The rear end of a spinning wheel's bobbin turns on this hub. Take the flange's inner face as datum, with backward positive. The core, a tube of 32 mm outside and 26 inside, ends at -6, and its squared end must set the hub straight. A 4 mm flange and a 3.5 mm brake pulley web, both bored 42.2, stack up behind the datum. Three 2.2 mm screws on a 26 mm radius hold them and reach forward to -5.5.

A 608 bearing, 8 x 22 x 7, has its rear face at 8, and the next part begins at 8.4. Its inner ring is 12.5 mm across. At each bobbin change a 7.94 mm spindle is pushed in blind from the core's side. A full bobbin weighs 15 N, shared by two hubs, a leaning hand may add 100 N here, and the brake puts up to 0.45 N m through the screws. 300 a year, without moulds.

The loads are light: 108 N is 0.7 MPa on the bearing's seat, and 0.45 N m over three screws at 26 mm is 6 N each. ABS rod carries that, turns quickly, weighs little and takes self-tapping screws.

A collar 60 mm across and 6 thick does two jobs. Its front face sits against the core's squared end, which sets the hub straight while the glue dries, and its thickness holds the screws' 5.5 mm. A spigot of 25.8 x 13 goes into the core with 0.2 mm of play for the glue.

Behind the collar, a 42 mm boss centres flange and brake pulley. It ends at 8, half a millimetre past their stack. The bearing is pressed into a 21.91 mm seat, 7 deep, so its face is flush. The 16 mm bore ahead of it leaves a shoulder that stays clear of the inner ring.

Since the spindle arrives blind, that bore opens to 22 mm at the front as a funnel. The screw pilots are drilled in a jig.

The part in CadQuery (millimetres):

```python
"""Rear hub."""

import math
import cadquery as cq

FIT = 0.2
B608 = (8, 22, 7)
BREAK = 0.5  # chamfer on turned edges
COLLAR_D = 60
COLLAR_T = 6
HUB_D = 42
HUB_L = 8
HUB_BORE, HUB_SEAT_D = 16, B608[1] - 0.09  # press fit; the next part, 0.4 behind, also shuts the bearing in
CORE_D = 32
CORE_WALL = 3
PLUG_D, PLUG_L, FUNNEL = CORE_D - 2 * CORE_WALL - FIT, 13, 3  # a hub's spigot, glued in the core, and its lead-in for the spindle
HUB_SCREW_R = 26
HUB_PILOT_D = 1.7
HUB_SCREWS = [(HUB_SCREW_R * math.sin(math.radians(a)), HUB_SCREW_R * math.cos(math.radians(a))) for a in (0, 120, 240)]

# collar, hub and plug
hub = (
    cq.Workplane("XY")
    .circle(COLLAR_D / 2).extrude(-COLLAR_T)
    .faces("<Z").edges().chamfer(1)
    .faces(">Z").workplane().circle(HUB_D / 2).extrude(HUB_L)
    .faces(">Z").edges().chamfer(1)
    .faces("<Z").workplane().circle(PLUG_D / 2).extrude(PLUG_L)
    .faces("<Z").edges().chamfer(BREAK)
)

# bore, with a seat for a 608 bearing
hub = (
    hub.faces(">Z").workplane().cboreHole(HUB_BORE, HUB_SEAT_D, B608[2])
    .faces(">Z").edges(cq.selectors.RadiusNthSelector(0)).chamfer(BREAK)
    .faces("<Z").edges(cq.selectors.RadiusNthSelector(0)).chamfer(FUNNEL)
)

# screw pilots in the collar
result = (
    hub.copyWorkplane(cq.Workplane("XY"))
    .pushPoints(HUB_SCREWS)
    .hole(HUB_PILOT_D, COLLAR_T)
)
```
